- Carries the flipper, a small latch lever that releases a drop-out fuse holder when its link melts. The flipper must snap through 90° after years outdoors without care.
- Datum: the shaft's axis and its mid-length.
- The shaft lies in a bronze casting, in 6.1 mm bores through two trunnions. Their end faces are 64 mm apart and their inner faces 25 mm apart. It must stay in for life.
- The flipper's two ears are 2 mm thick and 24 mm apart over their outsides, with 6.3 mm holes. A torsion spring, 13 mm wide inside, lies between them.
- The trunnions are 12 mm across and are lowered into open slots of 12.4 mm. Whatever stands out at their ends must pass too.
- Load: the latch gives 0.5 Nm / 6 mm = 83 N. Link tail and spring add at most 75 N, so about 160 N on both ears together.
- Rain, ice, road dust. 20,000 a year.

A shaft that is never taken out needs no thread or clip. This one is sawn from stainless tube, and both ends are rolled over once it is in place. A tube's thin rim rolls outward easily, where a solid end would need heavy blows next to the cast trunnions. Stainless keeps rust from seizing the flipper.

- **Diameter:** 6 mm, with 0.1 mm of play in the casting and 0.3 mm in the flipper, which therefore turns freely.
- **Bore:** 3 mm. The load is small: each ear puts 80 N on the shaft, 1.5 mm from the trunnion's inner face. That makes 80 × 1.5 / 19.9 mm³ = 6 MPa.
- **Length:** 64 mm between the rolled rims, equal to the distance over the trunnions.
- **Rims:** 8.5 mm across and 1 mm thick, with rounded edges. They overlap the bores by 1.2 mm all round and stay well inside the 12 mm trunnions, so they pass down the slots.

The part in FreeCAD (millimetres):

```python
"""Flipper shaft."""

import FreeCAD as App
import Part
from FreeCAD import Vector

HINGE_W = 63
AXLE_D = 6
AXLE_BORE = 3
AXLE_RIM = (8.5, 1)
SHAFT_L = HINGE_W + 1
grip = SHAFT_L

rims = []
for side in (-1, 1):
    z_mid = side * (grip + AXLE_RIM[1]) / 2
    rim = Part.makeCylinder(AXLE_RIM[0] / 2, AXLE_RIM[1], Vector(0, 0, z_mid - AXLE_RIM[1] / 2))
    z_end = side * (grip / 2 + AXLE_RIM[1])
    outer = [e for e in rim.Edges if abs(e.CenterOfMass.z - z_end) < 1e-4]
    rims.append(rim.makeFillet(0.8, outer))

pin = Part.makeCylinder(AXLE_D / 2, grip, Vector(0, 0, -grip / 2))
pin = pin.multiFuse(rims).removeSplitter()

bore_l = grip + 2 * AXLE_RIM[1] + 2
pin = pin.cut(Part.makeCylinder(AXLE_BORE / 2, bore_l, Vector(0, 0, -bore_l / 2)))

result = pin
Part.show(result)
```
